Sliding catch that keeps a drive tray's lever shut until a button is pressed. Positions in mm from the middle of the lever's face: x right, y rearward, z up.

- It slides in x in a PC-ABS pocket: x 23.4 to 35.75, y 3.5 to 14, z ±5.05, with a way for its nose, z ±2.4, on to x 20.4.
- The lever's tongue comes in rearward; its lip ends at x 21.7 and its front rests at y 5.8. The catch must give way to it, then hold it.
- The PA6 button moves 2.4 rearward. Its two legs, z 3.5 to 4.9 above and below centre, end in cams at 37° to the stroke, tip at x 29.4, y 9. They must free the tongue and then be stopped.
- A coil spring, 4.0 outside, 0.4 wire, pushes left along y 8.5 from x 35.8, and returns the button too.
- A flat cable crosses at y 13, z -0.9 to 1.7.

500,000 a year.

The spring has to bring back both catch and button through the cams, so friction matters more than strength. Acetal slides well on PC-ABS and on PA6, and is unlike either. A two-plate mould makes it.

The nose reaches x 20.6 and so overlaps the lip by 1.1. Its front corner is cut at 45° over 1.4, more than the overlap, so the arriving tongue pushes it fully aside. The nose's rear face then stands 0.3 in front of the lip.

Two cam faces match the button's legs. At 37° the full stroke of 2.4 moves the latch 1.8, and the lip is free after 1.5. A floor behind the cams, at y 11.4, stops the legs.

Between the cams the body is open for the spring, which sits on a spigot 2.8 across with a chamfered end. A notch in the rear, 3.3 high, passes over the cable with 0.4 to spare above and below.

The model, in OpenSCAD:

```openscad
// Latch.

$fn = 96;

HALF_H = 7.2;
EDGE = 0.4;
ROOT_R = 0.3;
DRAFT = 0.5;
BACK = 14;
CATCH_X = 20.4;
CATCH_Y = 5.5;
CATCH_H = 2.2;
BUTTON_H = 4.9;
STROKE = 2.4;
FLOOR = 3.5;
WEB_X = [23.5, 24.9];
LATCH_END = 33.4;
CAM_Z = 3.5;
CAM_TIP = [29.4, 9];
SPRING_Y = 8.5;
CAM_SLOPE = 3 / 4;  // the latch's travel to the button's
THROW = CAM_SLOPE * STROKE;
SPRING_D = 4;
SPRING_WIRE = 0.4;
BOARD_Y = 13;
CABLE_W = 2.5;
CABLE_Z = 0.4;

x = CAM_TIP[0];
y = CAM_TIP[1];
front = FLOOR + 0.1;
rear = BACK - 0.1;
eps = 0.01;

// Block that narrows by the draft to both sides of its middle
module block() {
    h = rear - SPRING_Y;
    size = [LATCH_END - WEB_X[0], 2 * BUTTON_H];
    inset = 2 * h * tan(DRAFT);
    translate([(WEB_X[0] + LATCH_END) / 2, 0, 0])
        hull()
            for (side = [0, 1])
                mirror([0, 0, side])
                    linear_extrude(h, scale = [1 - inset / size[0], 1 - inset / size[1]])
                        square(size, center = true);
}

// Space between the arms, with rounded roots, that widens by the draft
module gap() {
    h = rear - SPRING_Y + eps;
    for (side = [0, 1])
        mirror([0, 0, side])
            hull()
                for (px = [WEB_X[1] + ROOT_R, LATCH_END + 1], pz = [-1, 1] * (CAM_Z - ROOT_R))
                    translate([px, pz, 0])
                        cylinder(h = h, r1 = ROOT_R, r2 = ROOT_R + h * tan(DRAFT));
}

module latch() {
    translate([0, SPRING_Y, 0])
        rotate([90, 0, 0])
            difference() {
                block();
                gap();
            }
}

// Cam faces for the button's legs; their floor ends the stroke
module cam() {
    linear_extrude(2 * HALF_H, center = true)
        polygon([
            [WEB_X[0], 0],
            [x + 5, 0],
            [x + 5, y - 3],
            [x + 3 * CAM_SLOPE, y - 3],
            [x - THROW, y + STROKE],
            [WEB_X[1], y + STROKE],
            [WEB_X[1], front],
            [WEB_X[0], front],
        ]);
}

// Ramped nose, spring spigot and a notch over the cable
module nose() {
    linear_extrude(2 * CATCH_H, center = true)
        polygon([
            [CATCH_X + 0.2, CATCH_Y],
            [CATCH_X + 0.2, front + 1.4],
            [CATCH_X + 1.6, front],
            [WEB_X[0] + 0.2, front],
            [WEB_X[0] + 0.2, CATCH_Y],
        ]);
}

module spigot() {
    r = SPRING_D / 2 - SPRING_WIRE - 0.2;
    translate([WEB_X[1] - 0.1, SPRING_Y, 0])
        rotate([0, 90, 0])
            rotate_extrude()
                polygon([[0, 0], [r, 0], [r, 1.6 - EDGE], [r - EDGE, 1.6], [0, 1.6]]);
}

module notch() {
    translate([WEB_X[0], BOARD_Y - 0.4, CABLE_Z - CABLE_W / 2 - 0.4])
        cube([WEB_X[1] - WEB_X[0], BACK - BOARD_Y + 0.4, CABLE_W + 0.8]);
}

difference() {
    union() {
        difference() {
            latch();
            cam();
        }
        nose();
        spigot();
    }
    notch();
}
```
